This fixed fin on the port bow of a 190 mm submarine hull also serves as a foot: put down on a quay, it carries 133 N at its tip and keeps a sonar head, 115 mm below the hull's axis, off the ground. It fits two 12 mm cross plates whose front faces are 52 mm apart, each with a slot 12.1 mm high. From the hull's axis, the slot's roof is 68 mm down and runs from 61 mm out to 10 mm from the centre; its lower lip ends 36 mm out, and an M4 thread in the roof lies 54 mm out at mid-plate. The skin's opening is 73 x 13.4 mm, the tip must stay within 200 mm of the centre, and sea water and knocks are normal; ten a year.

The foot's job sets the angle. The blade droops 29° and its tip reaches about 131 mm below the axis, so the sonar head stays 16 mm clear. The tip lies 158 mm out.

A tongue, 66 x 12 mm once dressed, enters both slots and carries the load, so the two M4 screws only keep it in. The slots' roof ends 61 mm out. With 133 N acting 97 mm beyond it, the tongue's end bears on the lips with 133 x 97/41 = 315 N. Bending at the screw holes is about 9 MPa, low for PA12.

Powder printing makes the blade, its swelling root and the tongue in one piece without a mould. The sections are symmetrical foils with blunt trailing edges. The root is cut to the hull's curve with 0.25 mm of room, and its lower blend stops about 1.5 mm thick, as a feather edge would not print. The screw heads sit in pockets from below. Paint closes the surface. The tongue has only 0.1 mm of play in the slots, while powder printing varies by about 0.3 mm either way and paint adds to that, so printed at 12 mm it could jam or sit loose. It is therefore printed 12.4 mm high, 0.2 mm more above and below, which leaves even the thinnest print at 12.1 mm; where the plates hold it, it is then dressed to 12.0 mm and kept free of paint.

CAD program (build123d, mm):

```python
"""Port wing."""

from math import copysign, cos, radians, sin, sqrt
from build123d import *

HULL_R = 95
ROUND_X = 530
WING_ROOT, WING_DROOP = (-59, -74.5), 29
WING_ROWS = [(-16, 524, 176, 62), (-4, 535, 150, 45), (5, 544, 128, 31), (16, 548, 110, 21), (32, 552, 101, 18), (52, 554, 93, 16),
             (72, 556, 86, 14), (90, 558, 79, 12.5), (103, 560, 73, 11), (110, 563, 68, 8.5), (113, 571, 55, 3)]  # along the span: leading edge, chord, thickness
WING_RIM = [(541, -70), (541, -52), (545, -38), (555, -32.5), (580, -31.5), (608, -34), (630, -43), (660, -54), (685, -62)]
WING_HOLE = (572, 54, 3)  # x, along the span, diameter
TONGUE_X, TONGUE_Y, TONGUE_Z, TONGUE_H, WING_SCREW = (564, 630), (16, 67), -74, 12, (54, -76)
TONGUE_STOCK = 0.2  # above and below; dressed off where the formers hold the tongue, and no paint there
FORMER_T = 12
FIN_FORMERS = (564, 616)
CLEAR = {3: 3.4, 4: 4.5, 5: 5.5}
DOWN, UP = (0, 0, -1), (0, 0, 1)


def frame(origin, z_dir, x_dir=None):
    return Location(Plane(origin=origin, x_dir=x_dir, z_dir=z_dir))


def radial(x, angle, r=0):
    """On a ray from the axis, so many degrees to starboard of the top: z points out, x aft."""
    out = Vector(0, sin(radians(angle)), cos(radians(angle)))
    return frame(Vector(x, 0, 0) + out * r, out, (1, 0, 0))


def rod(at, along, d, length):
    return Solid.make_cylinder(d / 2, length, Plane(at, z_dir=along))


def foil(front, chord, thick):
    """A symmetric four-digit section along x, with a blunt trailing edge."""
    half = lambda t: (thick - 1) * 5 * (0.2969 * sqrt(t) - 0.126 * t - 0.3516 * t**2 + 0.2843 * t**3 - 0.1036 * t**4) + 0.6 * sqrt(t)
    points = [Vector(front + chord * (k / 8) ** 2, copysign(half((k / 8) ** 2), k)) for k in range(-8, 9)]
    return Wire([Edge.make_spline(points, parameters=list(range(17))), Edge.make_line(points[-1], points[0])])


def hull_room():
    return rod((ROUND_X - 40, 0, 0), (1, 0, 0), 2 * HULL_R + 0.5, 400)


side = -1

root, (hole_x, hole_span, hole_d) = Pos(0, *WING_ROOT) * radial(0, -90 - WING_DROOP), WING_HOLE
with BuildPart() as tongue:
    with BuildSketch(Plane.XZ.offset(TONGUE_Y[0])):
        with Locations((sum(TONGUE_X) / 2, TONGUE_Z)):
            RectangleRounded(TONGUE_X[1] - TONGUE_X[0], TONGUE_H + 2 * TONGUE_STOCK, 2)
    extrude(amount=TONGUE_Y[1] - TONGUE_Y[0])
    chamfer(tongue.faces().sort_by(Axis.Y)[-1].edges(), 1)
with BuildPart() as wing:
    loft([root * Pos(0, 0, s) * Face(foil(*row)) for s, *row in WING_ROWS])
    with BuildSketch():
        with BuildLine():
            Spline(*WING_RIM)
            Polyline(WING_RIM[0], *((x, -2 * HULL_R) for x, _ in (WING_RIM[0], WING_RIM[-1])), WING_RIM[-1])
        make_face()
    extrude(amount=2 * HULL_R, dir=DOWN, mode=Mode.INTERSECT)
    add([hull_room(), root * rod((hole_x, -15, hole_span), (0, 1, 0), hole_d, 30)], mode=Mode.SUBTRACT)
    add(tongue.part)
    for x in FIN_FORMERS:
        at = (x + FORMER_T / 2, -WING_SCREW[0], WING_SCREW[1])
        add([rod(at, UP, CLEAR[4], 9), rod(at, DOWN, 7.6, 50)], mode=Mode.SUBTRACT)
    if side > 0:
        mirror(about=Plane.XZ, mode=Mode.REPLACE)

result = wing.part
```
